- Holds and drops one extinguishing bomb of 4.5 kg, at up to 2.6 g, from a 1.5 mm wire sling.
- Datum: pivot axis, a 4 mm pin; x to the side, y up.
- The sling hangs at x = 3, about 28 mm below the pivot, in a slot 6 mm wide.
- Without power, the load must keep the hook on a fixed 4 mm stop pin at (−11, 13).
- A servo disc turns it through 75° to open: two M3 screws at (0, ±7), 1.5 N·m continuous.
- A 4 mm ground pin at (14, −14) must enter only when it is fully shut.
- Crews shut it by hand and need to see how it stands.
- The sling must not creep off in turbulence.
- Rain, ash; 1,500 a year.

The shape is flat, so it is cut by laser from 5 mm stainless 304, which leaves 0.5 mm each side in the slot and resists wear from the wire. The pivot is then reamed, and the holes for screws and ground pin are drilled.

The seat is an arc of 28 mm radius about a point 3 mm beside the pivot, right above the sling. The bomb therefore turns the hook shut with 44 N × 3 mm = 0.13 N·m. Opening lifts the load slightly and then over a 1 mm lip, which keeps the sling on. With friction this takes about 0.5 N·m, well within the servo.

The rim below the seat is 6 mm deep. At 2.6 g, 115 N acts some 9 mm from its root: 35 MPa.

A lever, 7 mm wide and reaching 32 mm from the pivot, rests on the stop pin, shuts the hook by hand and shows its position. The 4.3 mm hole lines up with the ground pin only when shut. With a plain hub of 12 mm radius, though, the pin would also enter when the hook stands 32° to 75° open: it would drop into the throat between hub and seat, look home, and stop the hook from shutting with the sling at the very edge of the lip. The hub therefore grows to a radius of 21 mm about the pivot, from the web to 36° past straight down on the tip's side. The pin, 19.8 mm from the pivot, rests on this metal until the hook is shut, and 4.6 mm stay open at the lip for the 1.5 mm wire.

CAD program (OpenSCAD, mm):

```openscad
// Release hook.

$fn = 96;

CLEAR_3 = 3.4;
HOOK_Z = -56;
HOOK_SEAT = 28;
HOOK_T = 5;
HOOK_LIP = 1;
HORN_SCREW = 7;
HOOK_Y = -3;
LEVER_AT = -120;
LEVER_LONG = 32;
LEVER_WIDE = 7;
SAFETY_AT = [11, -70];
SAFETY_HOLE = 4.3;
DOWEL = [4, 12];
SIDES = [1, -1];
eps = 0.01;

rim = HOOK_SEAT + 6;
hub = 12;
guard = 21;  // the guard holds the ground pin out until the hook is shut

// A point of the hook: r from the pivot, a degrees on from straight down.
function polar(r, a) = [r * sin(a), -r * cos(a)];

// The same, about the centre of the seat.
function arc(r, a) = polar(r, a) - [HOOK_Y, 0];

// The angles of an arc, both ends included.
function sweep(from, to) =
    let (n = ceil(abs(to - from) * $fn / 360))
    [for (i = [0:n]) from + (to - from) * i / n];

module hole(at, d) {
    translate([at[0], at[1], -HOOK_T / 2 - eps])
        cylinder(d = d, h = HOOK_T + 2 * eps);
}

module hook_profile() {
    polygon(concat(
        [for (a = sweep(18, -20)) arc(HOOK_SEAT, a)],
        [arc(HOOK_SEAT - HOOK_LIP, -30), arc(HOOK_SEAT + 2, -37)],
        [for (a = sweep(-32, 42)) arc(rim, a)],
        [for (a = sweep(110, 324)) polar(hub, a)],
        [for (a = sweep(-36, 20)) polar(guard, a)]
    ));
}

module lever_profile() {
    hull()
        for (r = [LEVER_WIDE / 2, LEVER_LONG - LEVER_WIDE / 2])
            translate(polar(r, LEVER_AT))
                circle(d = LEVER_WIDE);
}

// Its seat is an arc about a point beside the pivot, so that opening lifts the load, and then a lip.
// The lever shuts it by hand and shows how it stands.
module release_hook() {
    difference() {
        translate([0, 0, -HOOK_T / 2])
            linear_extrude(height = HOOK_T)
                union() {
                    hook_profile();
                    lever_profile();
                }
        hole([0, 0], DOWEL[0] + 0.1);
        hole([SAFETY_AT[0] - HOOK_Y, SAFETY_AT[1] - HOOK_Z], SAFETY_HOLE);
        for (side = SIDES)
            hole([0, side * HORN_SCREW], CLEAR_3);
    }
}

release_hook();
```
